Two rear wheels of a toddler's ride-on turn freely on this part, which itself stays still. Datum: the middle of the frame; distances outward on each side, in mm.

- Frame: 30 thick, with a 12.05 hole.
- Then, on each side: spacers to 127, bore 12.5; a thrust washer 1 thick, bore 12; a hub 28 long, bore 12.25.
- Each hub is kept on by a bought M6 x 16 screw with a washer 1.6 thick and 18 across, tightened hard against this part.
- Each wheel needs 0.5 to 1.5 of end play. Paint and varnish on the stack take up 0.25.
- Load: up to 247 N upward on one wheel, 131 outside the frame's face, and half as much again without a lasting bend.
- The buyer pushes it through by hand.
- Damp floors; 30,000 a year.

Bending at the frame's face settles the material: 247 N x 131 mm is 32 Nm, which puts 190 MPa in a 12 mm rod and 285 MPa at half as much again. Soft mild steel yields at about 235 MPa. Drawn C45 yields near 500, so the rod is C45 bright bar, zinc plated against damp.

The length follows from the stack. Each side needs 127 + 1 + 28 mm plus 1.25 mm of play, so the rod is 314.5 mm long. The screws then pull their washers against steel, not against the hubs, and about 1 mm of play is left once the stack is painted.

Both ends are drilled 21 mm deep and tapped M6 for 17 mm. The screw enters 14.4 mm, so it cannot bottom before the washer is tight. A 0.5 mm chamfer leads the rod through the close hole in the frame.

CAD program (FreeCAD, mm):

```python
"""Rear axle."""

from math import radians, tan

import FreeCAD as App
import Part
from FreeCAD import Vector

BOSS_L = 28
LONG_SPACER = 72
SHORT_SPACER = 40
AXLE_D = 12
AXLE_CHAMFER = 0.5
END_PLAY = 1.25  # of each wheel; paint and varnish take 0.25 of it
TAP_DEPTH, TAP_DRILL, TAP_DRILL_DEPTH = 17, 5, 21
FRAME_T = 30
M6 = 6
SHIM_T = 1
DRILL_POINT = 118
REAR_STACK = FRAME_T / 2 + LONG_SPACER + SHORT_SPACER
WHEEL_ROOM = SHIM_T + BOSS_L + END_PLAY
REAR_AXLE_L = 2 * (REAR_STACK + WHEEL_ROOM)


def drilled(d, depth):
    """What a twist drill takes out below z = 0."""
    point = d / 2 / tan(radians(DRILL_POINT / 2))
    bore = Part.makeCylinder(d / 2, depth, Vector(0, 0, -depth))
    tip = Part.makeCone(0, d / 2, point, Vector(0, 0, -depth - point))
    return bore.fuse(tip)


length = REAR_AXLE_L

rod = Part.makeCylinder(AXLE_D / 2, length, Vector(0, 0, -length / 2))
rims = [e for e in rod.Edges if isinstance(e.Curve, Part.Circle)]
rod = rod.makeChamfer(AXLE_CHAMFER, rims)

# M6 in each end
tapped = (
    Part.makeCylinder(M6 / 2, TAP_DEPTH, Vector(0, 0, -TAP_DEPTH))
    .fuse(drilled(TAP_DRILL, TAP_DRILL_DEPTH))
    .translated(Vector(0, 0, length / 2))
)

result = rod.cut(tapped).cut(tapped.rotated(Vector(0, 0, 0), Vector(1, 0, 0), 180))
Part.show(result)
```
